The camera head of a rover turns on a four-point ball bearing. This part holds the bearing's outer ring to the deck. Datum: the pan axis and the bearing's lower face.

- Bearing: 41 mm outside, 8 mm high; the outer ring is 31.2 mm inside. It rests on a fixed base ring at height 0.
- A collar of 29 mm diameter turns with the inner ring and rises through the top.
- The turning bracket sweeps overhead at 9.6 mm.
- Four 2.9 mm tapping screws come up through deck and base at (±20, ±16) mm and end at 8.1 mm.
- A knock on the head tips the bearing with 4 N m.
- The ring must not creep round in its seat. Damp, grit. Five a year.

The housing has to grip the ring, pull it down on the base and fit under the bracket, all within 9.6 mm. It is 9.15 mm high and its top stands at 9.2 mm when the lip meets the ring, which leaves 0.4 mm of air.

It is printed in PA12, lip upward in use. Printing alone isn't true enough for a bearing, so the seat is bored to 40.96 mm, a light press on the 41 mm ring. A wider mouth at the bottom starts the ring straight.

The seat is 7.95 mm deep for a full 8 mm ring, so the lip meets the ring while the foot is still 0.05 mm off the base, and the screws pull the ring down. In a seat just as deep as the ring is high, the foot would land on the base as the lip touches the ring, and a ring a few hundredths thin could lift. Rings can be a tenth of a millimetre under their nominal height, so each is measured, and the foot of its housing is faced until the seat is 0.05 mm shallower than the ring. The lip keeps its thickness.

Above the 7.95 mm seat stays a lip of 1.2 mm that reaches 2 mm over the ring. With 4 N m of tipping the edge load is 4000 / (π × 20²) = 3.2 N/mm, which bends the lip to about 27 MPa, a little over half of the nylon's strength. The screws' squeeze loads the lip as well, but ends at 0.05 mm, when the foot lands. Taken wholly as bending at the lip's edge, that is 3 × 1700 × 1.2 × 0.05 / (2 × 2²) = 38 MPa of the nylon's 48 MPa, and a knock then mostly eases the ring's press on the base instead of adding to it. The 37 mm opening clears the turning collar by 4 mm all round.

The wall is 3 mm, with four bosses for the screws. They cut their own threads in 2.2 mm holes from below, so no heads stand under the bracket.

CAD program (build123d, mm):

```python
"""Pan housing. Seats the bearing's outer ring and draws it down on the base.
Heights count from the ground under the rover: the bearing's lower face, the brief's height 0, lies at z = 140."""

from math import acos, sin, tan
from build123d import *

deck_top = 134
pilot = 2.2
horn_top = 15.6
pan_top = deck_top + horn_top
slew_d = 41
slew_w = 8
slew_z = 140
slew_shoulder = 2
slew_wall = 3
slew_squeeze = 0.05   # the seat is so much shallower than the ring; each foot is faced to suit its measured ring
slew_seat, slew_screws = slew_d - 0.04, [(x, y) for x in (-20, 20) for y in (-16, 16)]


def corners(points, closed=True):
    """For each corner (x, y) or (x, y, radius): where its rounding starts, its middle and its end."""
    spots, out = [Vector(*p[:2]) for p in points], []
    for k, p in enumerate(points):
        if len(p) < 3 or not closed and k in (0, len(points) - 1):
            out.append((spots[k], None, spots[k]))
            continue
        back, on = (spots[k - 1] - spots[k]).normalized(), (spots[(k + 1) % len(spots)] - spots[k]).normalized()
        half = acos(back.dot(on)) / 2
        out.append((spots[k] + back * p[2] / tan(half), spots[k] + (back + on).normalized() * (p[2] / sin(half) - p[2]), spots[k] + on * p[2] / tan(half)))
    return out


def outline(points, plane=Plane.XY):
    """A face inside corners (x, y) or (x, y, radius)."""
    turns, edges = corners(points), []
    for (start, middle, end), following in zip(turns, turns[1:] + turns[:1]):
        if middle is not None:
            edges.append(Edge.make_three_point_arc(start, middle, end))
        if (following[0] - end).length > 1e-6:
            edges.append(Edge.make_line(end, following[0]))
    face = Face(Wire(edges))
    return plane * (face if face.normal_at().Z > 0 else -face)


def slew_outline(z):
    """The pan bearing's housing, with its four screw bosses and the opening inside its shoulder."""
    with BuildSketch(Plane.XY.offset(z)) as shape:
        Circle(slew_d / 2 + slew_wall)
        with Locations(slew_screws):
            Circle(4)
        Circle(slew_d / 2 - slew_shoulder, mode=Mode.SUBTRACT)
    return shape.sketch


r, foot = slew_seat / 2, slew_z + slew_squeeze   # the foot hangs clear of the base until the screws draw the lip down
with BuildPart() as housing:
    extrude(slew_outline(foot), pan_top - foot - 0.4)
    revolve(outline([(0, foot), (r + 0.5, foot), (r, foot + 0.5), (r, slew_z + slew_w), (0, slew_z + slew_w)], Plane.XZ), Axis.Z, mode=Mode.SUBTRACT)
    with Locations([(x, y, pan_top) for x, y in slew_screws]):
        Hole(pilot / 2)

result = housing.part
```
